- Body of a robot joint, holding motor, gear and output bearing; 1,500 a year. Heights z start at the joint's rear face, angles at +x.
- Stator: Ø59.96, z 27.5–39.5. Coils: Ø53.7, to z 42.2.
- Oil seal 30×37×4 from z 43.2. Sliding bearing Ø37×4 from z 49, on a 0.8 washer.
- Gear cup: Ø70 brim on z 43.5, bore Ø58, diaphragm at z 45.5, cup inside Ø41.7.
- Its sixteen M2.5 screws: Ø65 circle from 11.25°, tips z 38.7. Dowels Ø2: −5.625°, 174.375°, to z 39.5.
- Rear plate: Ø59.98 spigot, face z 17.5. M2 screws on Ø64: every 90° from 45°, and 0°, 120°, 180°, 270°; tips z 21.3 at most. Dowel Ø2: 247.5°, to z 21.3.
- Cover: Ø68 bore, ends z 19.9.
- Brackets: sixteen radial M3, z 37.5, from 5.625°.
- Loads: 66 N m torque, 32 N m tilt. Dusty rooms.

One body has to line up stator, front bearing and gear, so I turn it from 6061-T6 bar, then drill, tap and anodise it.

The stator drops into a 60 mm bore from the rear against a shoulder and is bonded there. The front bearing and oil seal sit in a boss that stands inside the gear cup. At 40.4 mm outside it clears the cup by 0.65 mm a side and keeps a 1.7 mm wall round the bearing. The bearing's bore is 37.02 mm, so it can slide.

The wall is 5 mm at the radial holes, which end on the stator; bracket screws may enter 4.5 mm. Those holes lie 5.625° from the M2.5 screws, and 0.5 mm of metal remains between the threads. That is the tightest place.

A waist 65 mm across, with R2 corners, takes off about 11 g where no screw needs the metal.

The part in CadQuery (millimetres):

```python
"""Housing."""

from math import cos, radians, sin, tan
import cadquery as cq

BODY_D = 70
EDGE = 0.3  # edge break and lead-in
SLIP = 0.02
COVER_Z = 20
HOUSING_Z = 43.5
PITCH = {2: 0.4, 2.5: 0.45, 3: 0.5}
DOWEL_D = 2
RING_PCD = 65
RING_SCREWS = 16
RING_DOWEL_Z = 39.5
BRIM_BORE_D = 58
WAIST_D, WAIST_Z, WAIST_TOP_Z, WAIST_R = 65, 23, 31.5, 2
BAND_EDGE = 0.5
SIDE_HOLES, SIDE_HOLE_Z, SIDE_MOUTH_D = 16, 37.5, 3.4  # radial M3 mounting holes; a screw may enter 4.5
SPIGOT_D, SPIGOT_Z = 68, 17.5
WALL_Z, WALL_TOP_Z, WALL_BORE_D, COIL_ROOM_D, COIL_ROOM_CHAMFER = 43, 45.1, 34, 56, 1.5
FRONT_BOSS_D, FRONT_BOSS_Z = 40.4, 53.5  # stands inside the flexspline, and holds oil seal and front bearing
OIL_SEAL, OIL_SEAL_Z = (30, 37, 4), 43.2
RING_THREAD, RING_DRILL, REAR_THREAD, REAR_DRILL = 5.6, 6.5, 4.5, 5.2
REAR_PCD = 64
REAR_SCREWS = 4
REAR_DOWEL_L, REAR_DOWEL_Z, REAR_DOWEL_ANGLE = 6, 15.3, 247.5
STATOR_D = 60
STATOR_Z = 27.5
STACK = 12
FRONT_BEARING, FRONT_BEARING_Z = (30, 37, 4), 49  # 6706
BEARING_SLIP = 0.02
WAVE_GAP = 0.8
WAVE_Z = FRONT_BEARING_Z - WAVE_GAP
RING_STEP = 360 / RING_SCREWS
MOUNT_ANGLES = [k * RING_STEP for k in range(RING_SCREWS)]
RING_SCREW_ANGLES = [a + RING_STEP / 2 for a in MOUNT_ANGLES]
SIDE_HOLE_ANGLE = RING_STEP / 4
RING_DOWEL_ANGLES = [-RING_STEP / 4, 180 - RING_STEP / 4]
COVER_SCREW_ANGLES = [0, 120, 180, 270]
PLATE_SCREW_ANGLES = [45 + k * 360 / REAR_SCREWS for k in range(REAR_SCREWS)]


def on_circle(pcd, angles):
    return [(pcd / 2 * cos(radians(a)), pcd / 2 * sin(radians(a))) for a in angles]


def turned(corners):
    """A piece turned about z, from the corners (diameter, z) or (diameter, z, break) of its half section.
    A positive break is a chamfer; a negative one rounds a square corner."""
    points = [cq.Vector(c[0] / 2, c[1]) for c in corners]
    section = cq.Workplane("XZ")
    for k, (corner, at) in enumerate(zip(corners, points)):
        size = corner[2] if len(corner) > 2 else 0
        back, ahead = (points[k - 1] - at).normalized(), (points[(k + 1) % len(points)] - at).normalized()
        start, end = at + back * abs(size), at + ahead * abs(size)
        section = section.lineTo(start.x, start.y) if k else section.moveTo(start.x, start.y)
        if size > 0:
            section = section.lineTo(end.x, end.y)
        elif size < 0:
            section = section.tangentArcPoint((end.x, end.y), relative=False)
    return section.close().revolve(360, (0, 0, 0), (0, 1, 0))


def blind_hole(d, depth, core_d, drill_depth):
    """A hole down from z = 0 that ends in a 118 degree drill point; below a thread or a reamed length it has the drill's size."""
    point = core_d / 2 / tan(radians(59))
    return turned([
        (0, 0), (d, 0), (d, -depth), (core_d, -depth), (core_d, -drill_depth), (0, -drill_depth - point),
    ])


def tapped_hole(size, depth, drill_depth):
    return blind_hole(size, depth, size - PITCH[size], drill_depth)


def dowel_hole(depth):
    return blind_hole(DOWEL_D, depth, DOWEL_D - 0.1, depth + 0.6)


def upward(hole):
    return hole.rotate((0, 0, 0), (1, 0, 0), 180)


def placed(hole, pcd, angles, z):
    """Copies of a hole on a pitch circle at height z."""
    return (
        cq.Workplane("XY", origin=(0, 0, z))
        .pushPoints(on_circle(pcd, angles))
        .eachpoint(lambda loc: hole.val().moved(loc), True)
    )


FRONT_SEAT_D = FRONT_BEARING[1] + BEARING_SLIP
HOUSING_SECTION = [
    (STATOR_D, SPIGOT_Z, EDGE), (SPIGOT_D - 2 * SLIP, SPIGOT_Z, EDGE), (SPIGOT_D - 2 * SLIP, COVER_Z),
    (BODY_D, COVER_Z, EDGE), (BODY_D, WAIST_Z, EDGE), (WAIST_D, WAIST_Z, -WAIST_R), (WAIST_D, WAIST_TOP_Z, -WAIST_R),
    (BODY_D, WAIST_TOP_Z, EDGE), (BODY_D, HOUSING_Z, BAND_EDGE),
    (BRIM_BORE_D - SLIP, HOUSING_Z), (BRIM_BORE_D - SLIP, WALL_TOP_Z, EDGE),
    (FRONT_BOSS_D, WALL_TOP_Z), (FRONT_BOSS_D, FRONT_BOSS_Z, EDGE), (FRONT_SEAT_D, FRONT_BOSS_Z, EDGE), (FRONT_SEAT_D, WAVE_Z),
    (WALL_BORE_D, WAVE_Z), (WALL_BORE_D, OIL_SEAL_Z + OIL_SEAL[2]), (OIL_SEAL[1], OIL_SEAL_Z + OIL_SEAL[2]), (OIL_SEAL[1], WALL_Z, EDGE),
    (COIL_ROOM_D, WALL_Z, COIL_ROOM_CHAMFER), (COIL_ROOM_D, STATOR_Z + STACK), (STATOR_D, STATOR_Z + STACK),
]

housing = (
    turned(HOUSING_SECTION)
    .cut(placed(tapped_hole(2.5, RING_THREAD, RING_DRILL), RING_PCD, RING_SCREW_ANGLES, HOUSING_Z))
    .cut(placed(dowel_hole(HOUSING_Z - RING_DOWEL_Z), RING_PCD, RING_DOWEL_ANGLES, HOUSING_Z))
    .cut(placed(upward(tapped_hole(2, REAR_THREAD, REAR_DRILL)), REAR_PCD, COVER_SCREW_ANGLES + PLATE_SCREW_ANGLES, SPIGOT_Z))
    .cut(placed(upward(dowel_hole(REAR_DOWEL_Z + REAR_DOWEL_L - SPIGOT_Z)), REAR_PCD, [REAR_DOWEL_ANGLE], SPIGOT_Z))
)

# The radial holes end on the stator's back iron, clear of the winding.
side_depth = (BODY_D - STATOR_D + 1) / 2
side_hole = turned([
    (0, -side_depth), (3, -side_depth), (3, (3 - SIDE_MOUTH_D) / 2),
    (SIDE_MOUTH_D + 1, 0.5), (0, 0.5),  # 90 degree mouth
]).rotate((0, 0, 0), (0, 1, 0), 90)
housing = housing.cut(
    cq.Workplane("XY", origin=(0, 0, SIDE_HOLE_Z))
    .polarArray(BODY_D / 2, SIDE_HOLE_ANGLE, 360, SIDE_HOLES)
    .eachpoint(lambda loc: side_hole.val().moved(loc), True)
)

result = housing
```
